A fan head swivels on a fixed upright on the roof of a sprayer. Heights are from the top of the round base plate it stands on.
- The base plate is 6.35 mm thick, with a 20.3 mm hole.
- Two ball bearings, 17 mm bore and 10 wide, with a spacer between them, fill the height from 123.55 to 173.55. Their inner rings have an outside diameter of 22.8 mm and must be clamped.
- Above them sits a fixed gear, 18.5 mm high with a 16 mm bore. It takes up to 22 N m through a 5 x 5 x 14 key and is held down by an M6 screw with a washer.
- A person may lean on the fan with 300 N, 410 mm from the axis.
- Rain and chemical mist; 300 a year.

Leaning on the fan gives 300 x 0.41 = 123 N m. The bearings fix the diameter there at 17 mm, so the stress is 255 MPa whatever else I do. Mild steel with 225 MPa at this thickness would bend; S355 holds.

It is turned from 38.1 mm bright bar, which keeps its full diameter up to the bearings. A 20 mm spigot, 6 mm long, centres it in the base plate, and the wide shoulder above stands square on the plate for welding.

Under the lower bearing, a 22 mm collar 2 mm high touches only the inner ring. The 17 mm seat is 49.5 mm long, half a millimetre shorter than the bearing stack. The gear therefore presses on the upper ring, and one M6 screw clamps gear and bearings together. Its thread is 14 mm deep.

The keyseat is milled 2.6 mm deep in the 16 mm end and leaves 2.4 mm of steel beside the thread.

The model, in FreeCAD:

```python
"""Post. z = 0 is the spigot's lower end, 6 below the top of the base plate."""

import math
import FreeCAD as App
import Part
from FreeCAD import Vector

X = Vector(1, 0, 0)
Z = Vector(0, 0, 1)
T_PLATE = 6.35
HOUSING_TUBE = (101.6, 38.1, 5, 8)
PITCH = {3: 0.5, 4: 0.7, 5: 0.8, 6: 1, 8: 1.25, 10: 1.5}
TOP = 485
SMALL_KEY = (5, 5, 14)
HOUSING_TOP = 698
HOUSING_BOTTOM = HOUSING_TOP - HOUSING_TUBE[1]
SWIVEL_HUB = [(44, 40), (72, 5), (42, 5)]
SWIVEL_HUB_LONG = sum(length for _, length in SWIVEL_HUB)
SWIVEL_HUB_Z = HOUSING_BOTTOM - SWIVEL_HUB[0][1] - SWIVEL_HUB[1][1]
GEAR_WIDE = 16
GEAR_BOSS = 2.5
GEAR_BORE = 16
POST_FOOT = TOP + T_PLATE
POST = [(20, 6), (38.1, SWIVEL_HUB_Z - 2 - POST_FOOT), (22, 2), (16.99, SWIVEL_HUB_LONG - 0.5), (GEAR_BORE - 0.02, GEAR_BOSS + GEAR_WIDE)]
POST_KEY, POST_THREAD = SMALL_KEY, 14


def rod(d, z0, z1):
    return Part.makeCylinder(d / 2, z1 - z0, Vector(0, 0, z0))


def drilled(d, depth):
    """A blind hole down from z = 0, with the drill's point."""
    point = d / 2 / math.tan(math.radians(59))
    return rod(d, -depth, 0).fuse(Part.makeCone(0, d / 2, point, Vector(0, 0, -depth - point)))


def tapped(d, depth):
    """A blind thread down from z = 0, drilled three pitches deeper."""
    return rod(d, -depth, 0).fuse(drilled(round(d - PITCH[d] + 0.01, 1), depth + 3 * PITCH[d]))


def contour(steps, edge=0.5):
    """(radius, z) along steps of (diameter, length) from z = 0; outer corners are chamfered."""
    points, z = [], 0
    for k, (d, length) in enumerate(steps):
        for end, other, way in ((z, k - 1, 1), (z + length, k + 1, -1)):
            beside = steps[other][0] if 0 <= other < len(steps) else 0
            c = min(edge, max(d - beside, 0) / 4, length / 3)
            points += [(d / 2 - c, end), (d / 2, end + way * c)][::way] if c else [(d / 2, end)]
        z += length
    return points


def lathe_section(steps, edge=0.5):
    """Half the section of a turned piece."""
    length = sum(step[1] for step in steps)
    points = [Vector(r, 0, z) for r, z in contour(steps, edge) + [(0, length), (0, 0)]]
    return Part.Face(Part.makePolygon(points + points[:1]))


def key_place(shaft, key, z):
    """Where a key lies on the +x side of a shaft along z."""
    return Vector(shaft / 2 - key[1] / 2 - 0.1, 0, z)


def key(wide, high, long):
    """A round-ended key, long along z and high along x."""
    r, s = wide / 2, (long - wide) / 2
    a, b, c, d = Vector(0, -r, -s), Vector(0, -r, s), Vector(0, r, s), Vector(0, r, -s)
    outline = Part.Wire([
        Part.LineSegment(a, b).toShape(),
        Part.Arc(b, Vector(0, 0, s + r), c).toShape(),
        Part.LineSegment(c, d).toShape(),
        Part.Arc(d, Vector(0, 0, -s - r), a).toShape(),
    ])
    return Part.Face(outline).extrude(X * high)


top = sum(length for _, length in POST)
part = lathe_section(POST).revolve(Vector(0, 0, 0), Z, 360)
part = part.cut(tapped(6, POST_THREAD).translated(Z * top))
part = part.cut(key(*POST_KEY).translated(key_place(GEAR_BORE, POST_KEY, top - POST[-1][1] / 2)))

result = part.removeSplitter()
Part.show(result)
```
